This part joins a ball nut to the carriage that lifts a crystal puller's crucible through 510 mm. Measured from the axis of the upright screw, the carriage's flat face lies 55 mm in front; the nut has a body 50 mm across and 45 mm long, which points up from a flange of 80 mm with four M8 screws on a 65 mm circle, and the drive can push with 45 kN when the carriage meets a stop. It runs in a channel 130 mm wide, past two inductive end switches with a range of 4 mm, whose faces lie 44 mm behind the axis; the yearly need is 200, for use in a dry hall.

The part must carry 45 kN across a 55 mm offset and also trip the end switches. It is a block of 97 x 112 x 70 mm, milled from S235. Inductive switches see mild steel at their full range, and nickel plating keeps rust off.

The nut's body goes up into a 50 mm bore and its flange bears on the underside. The crucible's weight therefore presses block on flange, and the drive pulls on the four M8 screws only at the lower stop, with 11 kN each.

The offset gives 45 kN x 55 mm = 2.5 kN m, which tilts the block. Four M12 threads in two rows 40 mm apart take this, with up to 21 kN a screw. They lie 42 mm to either side of the axis, 17 mm clear of the bore.

The 45 kN also pushes the block along the carriage's face, and there the screws alone fall short. Four M12 screws of class 8.8, tightened to 42 kN each, hold 4 x 42 kN x 0.15 = 25 kN by friction. Beyond that the block would slip in the play of the carriage's 13.5 mm holes, until the screws bear in shear. So the block has two holes for hardened 12 mm dowels, 20 mm deep in its front face, midway between the two rows and 42 mm to either side of the axis, reamed together with the carriage. The carriage's designer is asked for the same two holes, right through, so that the dowels go in from the front. Each dowel then takes 22.5 kN and presses on the S235 with 94 MPa.

The back lies 42 mm behind the axis and passes the switches at 2 mm, half their range. Each side clears the channel by 9 mm.

The model, in FreeCAD:

```python
"""Nut bracket."""

import math

import FreeCAD as App
import Part
from FreeCAD import Vector

CENTRE = ((0, 0),)


def circle(d, n, start=0):
    """n places on a pitch circle."""
    angles = [math.radians(start + 360 * k / n) for k in range(n)]
    return [(d / 2 * math.cos(a), d / 2 * math.sin(a)) for a in angles]


def grid(us, vs):
    return [(u, v) for u in us for v in vs]


def both(size):
    return -size, size


STAND_FACE = -225
SADDLE_X = STAND_FACE + 45
SCREW_X = -235
NUT_Z = -300
NUT_SCREWS = circle(65, 4, 45)
NUT_BRACKET_SCREWS = grid(both(42), (NUT_Z + 15, NUT_Z + 55))
NUT_BRACKET_DOWELS = grid(both(42), [NUT_Z + 35])  # they take the drive's push along the carriage's face


def block(x0, x1, y0, y1, z0, z1):
    return Part.makeBox(x1 - x0, y1 - y0, z1 - z0, Vector(x0, y0, z0))


def boss(d, a, b, at=CENTRE, axis="Z"):
    """Cylinders from a to b along an axis. Their places are in (y, z) for X and (x, y) for Z."""
    if axis == "X":
        return [Part.makeCylinder(d / 2, b - a, Vector(a, u, v), Vector(1, 0, 0)) for u, v in at]
    return [Part.makeCylinder(d / 2, b - a, Vector(u, v, a)) for u, v in at]


face = SADDLE_X - SCREW_X
part = block(-42, face, -56, 56, NUT_Z, NUT_Z + 70)
part = part.cut(boss(50, NUT_Z, NUT_Z + 70))
part = part.cut(boss(8, NUT_Z, NUT_Z + 18, NUT_SCREWS))
part = part.cut(boss(12, face - 32, face, NUT_BRACKET_SCREWS, "X"))
part = part.cut(boss(12, face - 20, face, NUT_BRACKET_DOWELS, "X"))  # reamed together with the carriage

result = part
Part.show(result)
```
